Please design the tube that joins the two lens holders of a beam expander. A 6 mm beam passes through it. Lengths run from its laser end.

- A slit clamp, 20 mm bore, grips it from 30 to 46 mm.
- The small lens holder has a 10 mm body that enters 9 mm; a 16 mm collar stays outside. It must shift 1 mm every way and lock with M3 screws, which bear in its groove 3 mm in.
- The large lens holder slides over the far end with a 20.05 mm bore from 58 to 76 mm, followed by an M16 × 0.5 internal thread 10.75 mm long. Turning it moves the lens 2 mm each way. Its M3 set screw points inward at 67 mm, and should also end the travel. This holder is hard anodised after it is cut to these sizes.

The far holder and what it carries weigh 50 g, 7 N in shipping shock. Stray reflections are unwelcome. 1,000 a year.

Lens centring depends on one common axis, so this is a turned piece: 6061-T6 bar, hard anodised black against reflections and thread wear.

The body is 19.95 mm across and 74 mm long, a close fit in both clamp and sliding holder. Ahead of it stands a 10 mm nose threaded M16 × 0.5, with a 2 mm relief at its root. A full-size thread would bind in the holder: hard anodising 25 µm thick grows 12.5 µm out of each flank, which adds four times that, 0.05 mm, to the pitch diameter, and takes as much from the holder's thread. So the nose's thread is cut 0.1 mm smaller than standard in all its diameters before anodising, which makes it 15.9 mm across. With the holder screwed right out, 5.5 mm of full thread is still engaged.

A groove from 63.5 to 70.5 mm, cut to 18.5 mm diameter, receives the set screw. A 3 mm screw in a 7 mm groove moves exactly 2 mm each way, and its marks stay below the sliding surface.

At the laser end the mouth is 12 mm wide and 10 mm deep, which gives the 10 mm lens holder its 1 mm all round. Three M3 holes, 120° apart and 3 mm in, centre and lock it. Beyond, the 9.8 mm bore clears the 6 mm beam.

The model, in OpenSCAD:

```openscad
// Barrel.

$fn = 96;

BARREL_Y = -10;
BARREL_D = 20;
BARREL_BORE = 9.8;
BARREL_LENGTH = 74;
MOUTH_D = 12;
MOUTH = 10;
SPIGOT = 6;
CENTRING = [0, 120, 240];
FOCUS_Y = BARREL_Y - 58;
FOCUS_TRAVEL = 2;
FOCUS_THREAD = 16;
FOCUS_NOSE = 10;
FOCUS_RELIEF = 2;
FOCUS_LOCK = 9;
FOCUS_TRACK_D = 18.5;
FOCUS_UNDERSIZE = 0.1;  // the thread is cut smaller by what the hard anodising adds to it and takes from the holder's
SLIP = 0.1;  // the hard anodising takes half of this play

BARREL_FIT = BARREL_D - SLIP / 2;
FOCUS_FIT = FOCUS_THREAD - FOCUS_UNDERSIZE;
BARREL_TIP = BARREL_LENGTH + FOCUS_NOSE;
BARREL_GROOVE = [for (s = [-1, 1]) BARREL_Y - FOCUS_Y + FOCUS_LOCK + s * (FOCUS_TRAVEL + 3 / 2)];
BARREL_OUTSIDE = [
    [BARREL_FIT - 1, 0],
    [BARREL_FIT, 0.5],
    [BARREL_FIT, BARREL_GROOVE[0]],
    [FOCUS_TRACK_D, BARREL_GROOVE[0]],
    [FOCUS_TRACK_D, BARREL_GROOVE[1]],
    [BARREL_FIT, BARREL_GROOVE[1]],
    [BARREL_FIT, BARREL_LENGTH - 0.5],
    [BARREL_FIT - 1, BARREL_LENGTH],
    [FOCUS_THREAD - 1, BARREL_LENGTH],
    [FOCUS_THREAD - 1, BARREL_LENGTH + FOCUS_RELIEF],
    [FOCUS_FIT, BARREL_LENGTH + FOCUS_RELIEF],
    [FOCUS_FIT, BARREL_TIP - 0.5],
    [FOCUS_FIT - 1, BARREL_TIP]
];
BARREL_INSIDE = [
    [BARREL_BORE, BARREL_TIP],
    [BARREL_BORE, MOUTH],
    [MOUTH_D, MOUTH],
    [MOUTH_D, 0]
];

// A round piece from its outline, as [diameter, z].
module turned(outline) {
    rotate_extrude()
        polygon([for (p = outline) [p[0] / 2, p[1]]]);
}

// The way of a set screw out from the axis, so many degrees round from +Y.
module radial(z, turn = 0) {
    translate([0, 0, z])
        rotate([0, 0, turn])
            rotate([-90, 0, 0])
                children();
}

difference() {
    turned(concat(BARREL_OUTSIDE, BARREL_INSIDE));
    for (turn = CENTRING)
        radial(SPIGOT / 2, turn)
            cylinder(r = 3 / 2, h = BARREL_D);
}
```
